- Holds a glass radio tag, 3.85 mm across and 23 mm long, upright behind a wafer pod. The tag goes in from below and must come out again.
- Datum: middle of the holder's foot, on top of the pod's base plate.
- Base plate: 3.4 mm holes 15 mm to each side; 2.9 x 9.5 screws come up through them and reach 7 mm above the plate. A rib at the middle closes the tag's lower end.
- The pod's rear window stands 5.3 mm ahead at the screws. The base plate ends 8 mm behind and 30 mm to each side; stay within it.
- People and shelves knock it from behind.
- No metal round the tag. Washed at 60 °C, dried at 70 °C. 30,000 a year.

Glass needs a close, smooth socket, and radio needs a plastic one, so the holder is moulded in PC. The socket is 23.2 mm deep. It is 3.95 mm across at the top and opens with its draft to 4.4 mm at the mouth, so the tag slides in easily and is steadied at its upper end. The base's rib then shuts it in.

Two bosses take the screws in 2.3 mm pilots, 9 mm deep for 7 mm of screw. Socket and bosses grow out of an upright plate, 46 mm wide and high and 3.4 mm thick at its foot.

A knock from behind would bend this plate about its two screws. Two ribs therefore run forward over its full height and end just short of the window, which they lean on when pushed. All holes open downward, so one core forms them.

The model, in CadQuery:

```python
"""Tag holder."""

from math import radians, tan
import cadquery as cq

DRAFT = 0.6
SLOPE = tan(radians(DRAFT))
SMALL_BOSS = 6.2
SMALL_PILOT = 2.3
REAR_CROWN = 165
HOLDER_Y = 170
HOLDER_W = 46
HOLDER_H = 46
HOLDER_SCREW = 15
HOLDER_PILOT = 9
TAG_D = 3.85
TAG_L = 23


def turned(points):
    """A section (r, z) revolved about Z."""
    return cq.Workplane("XZ").polyline(points).close().revolve(360, (0, 0, 0), (0, 1, 0))


def boss(d, z0, z1):
    """A drafted round boss or core pin from z0, d across at its free end z1."""
    return turned([(0, z0), (d / 2 + abs(z1 - z0) * SLOPE, z0), (d / 2, z1), (0, z1)])


def make_tag_holder():
    """A plate behind the window with a socket for the tag, screwed on from below."""
    p = cq.Workplane("XY").rect(HOLDER_W, 3.4).extrude(HOLDER_H, taper=DRAFT)
    p = p.union(boss(TAG_D + 3.4, 0, TAG_L + 2))
    reach = REAR_CROWN - 0.2 - HOLDER_Y
    for x in (-HOLDER_SCREW, HOLDER_SCREW):
        rib = cq.Workplane("XY").center(x, reach / 2).rect(2.2, abs(reach)).extrude(HOLDER_H, taper=DRAFT)
        p = p.union(rib)  # lean on the window under a knock
        p = p.union(boss(SMALL_BOSS, 0, HOLDER_PILOT + 2).translate((x, 0, 0)))
        p = p.cut(boss(SMALL_PILOT, 0, HOLDER_PILOT).translate((x, 0, 0)))
    return p.cut(boss(TAG_D + 0.1, 0, TAG_L + 0.2))


result = make_tag_holder()
```
